Fingers, often gloved, turn a small laboratory stopcock by a bar that crosses the head of its plug. The bar also shows from a distance whether the valve is open.

Requirements, measured from the plug's axis:
- The head is PTFE, 13.8 mm in diameter. A reamed 6 mm hole (H7) runs straight through it, opened to 6.6 mm beyond 6 mm from the axis on one side only.
- The bar goes in from that side by a straight push, stops at a set depth, and stays in without glue or a further piece.
- It carries 250 N mm, in the worst case all from one finger 17 mm out.
- Neither end may reach more than 25 mm out, to leave room for gloves beside the glass.
- It stays dry but goes through steam at 121 °C.
- 2,000 a year.

A press fit with a collar meets the one-push assembly. The hub is 6.1 ± 0.05 mm in the 6 mm hole, so as made it is at least 0.03 mm tight. PTFE creeps, so the grip left after steam is to be tested. A 6.5 mm collar lands on the counterbore's flat floor and sets the depth. If the bar is turned collar-down, only the hub's grip holds it.

The leading wing has to pass through the same hole, so its grip is no thicker than 5.8 mm. Its waist flares out to the hub and leads it in.

Polypropylene bears the steam and moulds in a strong red. The tool parts along the bar's axis, and as every section is round, both halves release freely.

At 40.5 mm long, each end reaches about 20 mm from the axis. With 15 N from one finger 17 mm out, bending peaks at about 8 MPa between waist and hub, well below the material's yield. A shallow groove runs round each wing.

The part in FreeCAD (millimetres):

```python
"""Handle."""

import math

import FreeCAD as App
import Part
from FreeCAD import Vector

HEAD_D = 13.8
HANDLE_L = 40.5
HANDLE_HOLE, HANDLE_PRESS = 6, 0.1
COLLAR_D, COLLAR_TO = 6.5, 7.4  # on the upper side only: the handle is pressed in up to it
COLLAR_FROM = 6
WAIST_D, WAIST_AT, GRIP_D, GRIP_EDGE = 5.1, 11.5, 5.8, 0.7
GROOVE_D, GROOVE_AT, GROOVE_W, GROOVE_LIP_D = 4.2, 14.9, 1.8, 5.5


def line(a, b):
    return Part.LineSegment(a, b).toShape()


def arc(a, b, c):
    return Part.Arc(a, b, c).toShape()


def rounded(before, corner, after, radius):
    """Start, middle and end of the arc that rounds a corner."""
    u, v = (before - corner).normalize(), (after - corner).normalize()
    half = u.getAngle(v) / 2
    setback = radius / math.tan(half)
    middle = corner + (u + v).normalize() * (radius / math.sin(half) - radius)
    return corner + u * setback, middle, corner + v * setback


hub_r = (HANDLE_HOLE + HANDLE_PRESS) / 2
flare, collar = Vector(-HEAD_D / 2, hub_r, 0), Vector(COLLAR_TO, COLLAR_D / 2, 0)
lip = Vector(GROOVE_AT - GROOVE_W / 2, GROOVE_LIP_D / 2, 0)
groove = Vector(GROOVE_AT, GROOVE_D / 2, 0)
grip = Vector(GROOVE_AT + GROOVE_W / 2, GRIP_D / 2, 0)
end = Vector(HANDLE_L / 2, GRIP_D / 2, 0)
foot = Vector(HANDLE_L / 2, 0, 0)

groove_arc = rounded(lip, groove, grip, GRIP_EDGE / 2)
end_arc = rounded(grip, end, foot, GRIP_EDGE)
wing = [
    line(lip, groove_arc[0]),
    arc(*groove_arc),
    line(groove_arc[2], grip),
    line(grip, end_arc[0]),
    arc(*end_arc),
    line(end_arc[2], foot),
]
edges = wing + [edge.mirror(Vector(0, 0, 0), Vector(1, 0, 0)) for edge in wing]
edges.append(line(foot, Vector(-HANDLE_L / 2, 0, 0)))
# the lower wing passes freely through the head, and its flare leads the hub in
edges.append(arc(Vector(-lip.x, lip.y, 0), Vector(-WAIST_AT, WAIST_D / 2, 0), flare))
edges += Part.makePolygon(
    [flare, Vector(COLLAR_FROM, hub_r, 0), Vector(COLLAR_FROM, COLLAR_D / 2, 0), collar]
).Edges
edges.append(arc(collar, Vector(WAIST_AT, WAIST_D / 2, 0), lip))

section = Part.Face(Part.Wire(Part.sortEdges(edges)[0]))
handle = section.revolve(Vector(0, 0, 0), Vector(1, 0, 0), 360)

result = handle
Part.show(result)
```
